This piece finishes the edge of a machine's work table, where operators stand and lean with their thighs.

- The table top is 1.5 mm stainless sheet, 817.5 mm wide and 1,330 mm deep, with both front corners at 25 mm radius. Your piece hangs from its edge and must not stand out beyond the outline.
- Directly below the sheet is a 10 mm aluminium plate, 2 mm inside that outline at the front and sides and flush with it at the rear, front corners 23 mm radius. Its edge must be hidden.
- On the left, a cabinet's front face stands 430 mm behind the table's front edge; the edge beyond it is covered. On the right, the edge is open over the full depth; below the plate, the cabinet's end wall stands 3 mm inside the outline there. The rear stays open.
- Below the plate there is 40 mm of free height.
- Load: 200 N from a leaning thigh. Ink and solvent splash it.

We make 30 tables a year.

One strip round three sides has no joint at the corners, where clothes would catch. It runs 429 mm along the left, stopping 1 mm short of the cabinet, then across the front and the full 1,330 mm down the right.

In 304, 1.5 mm thick, it matches the top for a TIG weld and stands solvent. Its outer corners follow the top's 25 mm radius, so the inside is 23.5 mm. That keeps an even 0.5 mm to the plate all the way round. The strip and its weld carry the load. Even if a thigh puts the 200 N on the lowest edge of only 100 mm of strip, the weld sees 200 x 22.5 = 4,500 N mm. On a section of 100 x 1.5² / 6 = 37.5 mm³ that is 120 MPa, and 304 yields at about 210. The strip bends in by 0.14 mm and stays clear of the plate; should the top sheet give as well, the plate stops it after half a millimetre. So the weld runs the whole length, through the sheet's full thickness.

The strip is 22.5 mm high. Ten hide the plate and 12.5 hang below it, so the plate's edge is out of sight and a hand under the table meets sheet with a broken edge. It is laser-cut flat and rolled at the two corners.

The model, in build123d:

```python
"""Table skirt."""

from typing import NamedTuple
from build123d import *

UP = (0, 0, 1)
RIGHT = (1, 0, 0)
REAR = (0, 1, 0)
HANGING = (Align.CENTER, Align.CENTER, Align.MAX)


class Room(NamedTuple):
    """The box that a piece fills in the machine. The piece's origin is its lowest corner."""
    x0: float
    x1: float
    y0: float
    y1: float
    z0: float
    z1: float
    size = property(lambda r: (r.x1 - r.x0, r.y1 - r.y0, r.z1 - r.z0))
    at = property(lambda r: Pos(r.x0, r.y0, r.z0))
    x = property(lambda r: (r.x0 + r.x1) / 2)
    y = property(lambda r: (r.y0 + r.y1) / 2)
    z = property(lambda r: (r.z0 + r.z1) / 2)


def facing(point, way, x_dir=None):
    return Location(Plane(origin=point, z_dir=way, x_dir=x_dir))


CLEAR = {3: 3.4, 4: 4.5, 5: 5.5, 6: 6.6, 8: 9}
COUNTERBORE = {3: 6.5, 4: 8, 5: 10, 6: 11}
SUNK_HEAD = 2.24  # ISO 10642, times the thread
LENGTH = 2040
SKIN = 1.5
DEPTH = 900
STEP_X = 1225
TABLE_Z = 645
TABLE = Room(STEP_X + 0.5, LENGTH + 3, -430, DEPTH, 621, TABLE_Z)
EDGE_R = 25


def within(room, point, way, start, end):
    """Whether a screw's line crosses the room between two depths under its head."""
    ends = [[p - w * depth for p, w in zip(point, way)] for depth in (start, end)]
    return all(max(a, b) > room[2 * k] + 0.01 and min(a, b) < room[2 * k + 1] - 0.01 for k, (a, b) in enumerate(zip(*ends)))


def bore(room, points, way, d, depth, start=0):
    """Holes in the piece that fills room, from start to depth under each point."""
    places = [room.at.inverse() * facing(p, way) * Pos(0, 0, -start) for p in points if within(room, p, way, start, depth)]
    if places:
        with Locations(*places):
            Cylinder(d / 2, depth - start, align=HANGING, mode=Mode.SUBTRACT)


def clearance(room, *seams):
    for s in seams:
        bore(room, s.points, s.way, CLEAR[s.d], s.grip)
        if s.sink:
            bore(room, s.points, s.way, COUNTERBORE[s.d], 0, -s.sink)
        heads = [room.at.inverse() * facing(p, s.way) for p in s.points if s.head == "sunk" and within(room, p, s.way, 0, 1)]
        if heads:
            with Locations(*heads):
                Cone(s.d / 2, SUNK_HEAD * s.d / 2, (SUNK_HEAD - 1) * s.d / 2, align=HANGING, mode=Mode.SUBTRACT)


def outline(corners):
    """A polygon through (u, v) or (u, v, corner radius)."""
    with BuildSketch() as shape:
        Polygon(*[c[:2] for c in corners], align=None)
        for u, v, r in (c for c in corners if len(c) > 2):
            fillet(shape.vertices().sort_by_distance((u, v, 0))[0], r)
    return shape.sketch


def folded(points, t, r=None):
    """Section of a bent sheet: points run along one face, and the metal lies to their left. A point's third number is its own inside radius."""
    radii, line = [p[2] if len(p) > 2 else r or t for p in points], [Vector(*p[:2]) for p in points]
    runs = [(b - a).normalized() for a, b in zip(line, line[1:])]
    lefts = [Vector(-run.Y, run.X) for run in runs]
    near, far = [tuple(line[0])[:2]], [tuple(line[0] + lefts[0] * t)[:2]]
    for p, r, a, b in zip(line[1:], radii[1:], lefts, lefts[1:]):
        inner, outer = (r + t, r) if a.cross(b).Z > 0 else (r, r + t)
        near.append((p.X, p.Y, inner))
        far.append((*tuple(p + (a + b) * (t / (1 + a.dot(b))))[:2], outer))
    return outline([*near, tuple(line[-1])[:2], tuple(line[-1] + lefts[-1] * t)[:2], *far[::-1]])


def along(room, axis, shape, start=None, end=None, mode=Mode.ADD):
    """Extrudes a sketch through the room, or from start to end. It is drawn in the machine's y and z, x and z, or x and y."""
    k = "XYZ".index(axis)
    start, end = room[2 * k] if start is None else start, room[2 * k + 1] if end is None else end
    plane = (Plane.YZ.offset(start), Plane.XZ.offset(-start), Plane.XY.offset(start))[k]
    extrude(room.at.inverse() * (plane * shape), end - start, dir=(RIGHT, REAR, UP)[k], mode=mode)


def skirt(r, left_end, *seams):
    with BuildPart() as strip:
        along(r, "Z", folded([(r.x0, left_end), (r.x0, r.y0), (r.x1, r.y0), (r.x1, r.y1)], SKIN, EDGE_R - SKIN), end=r.z1 - SKIN)
        clearance(r, *seams)
    return strip.part


result = skirt(TABLE, -1)
```
